What it must do: seal a grease-filled gear room on the left of a robot's wrist, against dust and weld spatter outside.

- Datum: the wrist's machined face on the bend axis; x forward, z up, mm.
- Face: x −386 to 94, z ±94, with round ends.
- The wrist offers only six M6 threads, 14 deep: (−72, ±83), (−218, ±83), (−363, ±62). There are none round the front end.
- Inside: three gears, 150 across, at x 0, −145 and −290, from height 26; their end screws reach 51. The cover must pass over them.
- Grease must be changeable with the cover on.
- Weight counts, as it rides at the arm's end. 1,500 a year.

The screws decide this cover. From the front pair right round the nose there are over 400 mm of rim without one, and gasket paste could open there. So the rim gets an O-ring: 2.5 mm cord in a groove 3 mm wide and 2 mm deep, which squeezes it by a fifth.

The groove passes inside every screw, so grease never reaches a screw hole. To make room for it, the lowest 10 mm of the wall is thickened to a broad, stiff rim. The screws lie beside the gaps between gears or behind the last one, so the rim can bulge inward there and still pass over the teeth.

The rim's edge stands 2 mm past the wrist's face all round, but the groove lies wholly on that face, 3 mm in from its edge.

Above the rim it is a 6 mm shell, sand-cast in A356 for low weight. At 60 mm high its ceiling clears the end screws by 3 mm. Screw heads are sunk 11 mm into cast pillars. Two M10 × 1 plugs serve for grease. A small pip marks the bend axis.

The part in CadQuery (millimetres):

```python
"""Twist cover.

The origin is the brief's datum and x runs forward, but here z points out of the wrist, and y down.
"""

import math
import cadquery as cq

DRAFT, STOCK = 1, 3  # pattern draft, machining stock
CLEAR = {5: 5.5, 6: 6.6, 8: 9, 10: 11, 12: 13.5, 16: 17.5, 20: 22}


def both_ways(upper):
    return upper + [(u, -v, r) for u, v, r in upper[::-1]]


def outline(points, workplane):
    """A closed outline from corners (u, v, radius)."""
    arcs = []
    for before, (u, v, r), after in zip(points[-1:] + points, points, points[1:] + points[:1]):
        at = cq.Vector(u, v)
        a = (cq.Vector(*before[:2]) - at).normalized()
        b = (cq.Vector(*after[:2]) - at).normalized()
        half, inward = math.acos(a.dot(b)) / 2, (a + b).normalized()
        middle = at + inward * (r / math.sin(half) - r)
        arcs.append((at + a * (r / math.tan(half)), middle, at + b * (r / math.tan(half)), r))
    path = workplane.moveTo(arcs[-1][2].x, arcs[-1][2].y)
    for start, middle, end, r in arcs:
        path = path.lineTo(start.x, start.y)
        if r:
            path = path.threePointArc(middle, end)
    return path.close()


def spun(points, x=0, y=0, z=0):
    """A solid of revolution from corners (radius, z), each with its rounding if it has one."""
    section = outline([(*p, 0)[:3] for p in points], cq.Workplane("XZ", origin=(x, y, z)))
    return section.revolve(360, (0, 0, 0), (0, 1, 0))


def dimple(x, y, z, d, depth, corner=3):
    return spun([(0, -depth), (d / 2, -depth, corner), (d / 2 + 0.15 * (depth + 10), 10), (0, 10)], x, y, z)


def below(z):
    """Everything under the cover up to a height."""
    return cq.Workplane("XY", origin=(-118, 0, z)).rect(560, 300).extrude(-20)


TWIST_SIDE = both_ways([(96, 96, 94), (-388, 96, 70)])
TWIST_COVER_BOLTS = [(x, s * z) for x, z in ((-72, 83), (-218, 83), (-363, 62)) for s in (-1, 1)]
COVER_WALL = 6
TWIST_COVER_H = 60
TWIST_COVER_EDGE = 18
TWIST_PLUGS = [(-262, -44), (-262, 44)]  # for taper plugs DIN 906 M10 x 1
CORD_GROOVE = (3, 2)
RIM_H = 10
CORD_TRACK = both_ways([(89, 89, 87), *((x + dx, z, 20) for x, _ in TWIST_COVER_BOLTS[:4:2] for dx, z in ((32, 89), (10, 74), (-10, 74), (-32, 89))), (-329, 89, 20), (-381, 24, 20)])


def beside_cord(by, z=0):
    return outline(CORD_TRACK, cq.Workplane("XY", origin=(0, 0, z))).offset2D(by)


# the outside, as cast
parting = cq.Workplane("XY", origin=(0, 0, -STOCK))
skin = (
    outline(TWIST_SIDE, parting)
    .extrude(TWIST_COVER_H + STOCK, taper=DRAFT)
    .faces(">Z")
    .edges()
    .fillet(TWIST_COVER_EDGE)
)
for x, y in TWIST_PLUGS:
    skin = skin.cut(dimple(x, y, TWIST_COVER_H, 18, 4, 1))
skin = skin.union(spun([(0, 0), (12, 0), (7, 4, 6), (0, 4)], z=TWIST_COVER_H))  # the pip on the bend axis

# the room above the rim, around the bolt posts and the plug bosses
room = (
    outline(TWIST_SIDE, cq.Workplane("XY", origin=(0, 0, -STOCK)))
    .offset2D(-COVER_WALL)
    .extrude(TWIST_COVER_H - COVER_WALL + STOCK, taper=DRAFT)
    .faces(">Z")
    .edges()
    .fillet(TWIST_COVER_EDGE - COVER_WALL)
)
for x, y in TWIST_COVER_BOLTS:
    room = room.cut(spun([(0, -STOCK - 1), (10, -STOCK - 1), (10, -STOCK), (12, TWIST_COVER_H), (0, TWIST_COVER_H)], x, y))
for x, y in TWIST_PLUGS:
    room = room.cut(dimple(x, y, TWIST_COVER_H, 26, 15))
room = room.cut(below(RIM_H))

# the opening within the rim
opening = beside_cord(-5.5, -STOCK).extrude(RIM_H + 5 + STOCK, taper=DRAFT)
room = room.union(opening)

# machining: the rim face, the plug and screw holes, the cord groove
cover = skin.cut(room).cut(below(0))
top = cq.Workplane("XY", origin=(0, 0, TWIST_COVER_H))
cover = cover.copyWorkplane(top).pushPoints(TWIST_PLUGS).hole(10)
cover = cover.copyWorkplane(top).pushPoints(TWIST_COVER_BOLTS).cboreHole(CLEAR[6], 12, TWIST_COVER_H - 49)

width, depth = CORD_GROOVE
groove = beside_cord(width / 2).extrude(depth).cut(beside_cord(-width / 2).extrude(depth))

result = cover.cut(groove)
```
